A rubber track on a small robot is tensioned by moving one wheel 2.5 mm each way, and this part carries that wheel. Taking the axle as datum, the wheel has a radius of 28 mm and is 9.6 mm wide, with a 3 x 7 x 3 mm ball bearing flush in each side, on a 3 mm axle. The slider runs in a frame slot 10.5 mm high, between plates whose faces are 14.4 mm apart. Windows in the slot's top and bottom, 8 mm long, 2 mm deep and centred 37 mm behind the axle, are there to limit the travel. An 8 mm spring pushes from behind with 20 N, its end 36 mm behind the axle; an M4 screw inside it is then run up to the same face. Driving into a kerb may push the wheel back with 300 N. Grit and water get in. 100 a year are needed.

The slider is a fork: two cheeks beside the wheel, joined by a 10 mm long bridge behind it. At 100 a year it could be printed in PA12, which slides well enough for a part that moves only when the belt is set. But its cheeks would buckle, as shown below, so I have it milled from aluminium 6061 instead, and anodised against the water. It weighs 6.4 g, 4 g more than in PA12.

It is 10 mm high and 13.9 wide, so it has 0.25 mm of play on every side. Lugs 3 mm long meet the ends of the 8 mm windows after 2.5 mm each way. A pocket 4 mm deep holds the spring, and its floor takes the jack screw's tip.

The wheel leaves 1.55 mm for each cheek, with small pads that space the bearings. This is the weak place. Fixed at the bridge and pinned at the axle, a 30 mm cheek in PA12 would buckle near 120 N, and a kerb puts 150 N on it. The plates, 0.25 mm away, stop it from bowing outward, but inward it has only the wheel. That turns, 0.6 mm away, and is no brace to count on, so PA12 would be 30 N short. Aluminium is about forty times as stiff, which would lift the buckling load to 40 x 120 = 4800 N if the metal did not yield first. Even if the axle's end were free to sway, which leaves about an eighth of that, the cheek would hold near 590 N. A test at 300 N must still confirm it.

The cutter works from above and from below, so that it can go round the pads. It leaves a 1.5 mm radius where the cheeks meet the bridge, which stays clear of the wheel.

CAD program (CadQuery, mm):

```python
"""Tension slider. A fork that carries the front shoulder idler. Its spring sets the belt's tension; the jack screw inside the spring is then run up to it, so that no bump pushes it back"""

import cadquery as cq

POD_W = 16
INNER_T = 0.8
POD_FACE = POD_W / 2
CORE_FACE = POD_FACE - INNER_T
CHEEK_T = 1.8
CUTTER_R = 1.5  # Milled from aluminium 6061, the fork keeps this radius where its cheeks meet the bridge
IDLER_W = 9.6
IDLER_PLAY = 0.25
AXLE_HOLE = 3.2
AXLE_PAD_D = 4.5
SLIDER_H, SLIDER_PLAY, SLIDER_BRIDGE, SLIDER_LUG = 10, 0.25, (-40, -30), (-37, 3, 2)
SPRING_D = 8
SPRING_SEAT = -36
SIDES = (1, -1)

(rear, front), (lug_x, lug_w, lug_h), half = SLIDER_BRIDGE, SLIDER_LUG, CORE_FACE - SLIDER_PLAY
pad = IDLER_W / 2 + IDLER_PLAY

slider = (
    cq.Workplane("XY")
    .moveTo(rear, -SLIDER_H / 2)
    .lineTo(0, -SLIDER_H / 2)
    .threePointArc((SLIDER_H / 2, 0), (0, SLIDER_H / 2))
    .lineTo(rear, SLIDER_H / 2)
    .close()
    .extrude(half, both=True)
)
lugs = cq.Workplane("XY").moveTo(lug_x, 0).rect(lug_w, SLIDER_H + 2 * lug_h).extrude(half, both=True)
gap = (
    cq.Workplane("XY")
    .box(SLIDER_H - front, 2 * SLIDER_H, 2 * (CORE_FACE - CHEEK_T))
    .translate(((front + SLIDER_H) / 2, 0, 0))
    .edges("|Y and <X")
    .fillet(CUTTER_R)
)
slider = slider.union(lugs).cut(gap)

for way in SIDES:
    slider = slider.union(
        cq.Workplane("XY", origin=(0, 0, way * pad)).circle(AXLE_PAD_D / 2).extrude(way * (half - pad))
    )

axle = cq.Workplane("XY").circle(AXLE_HOLE / 2).extrude(POD_FACE, both=True)
spring = cq.Workplane("YZ", origin=(rear, 0, 0)).circle((SPRING_D + 0.4) / 2).extrude(SPRING_SEAT - rear)

result = slider.cut(axle).cut(spring)
```
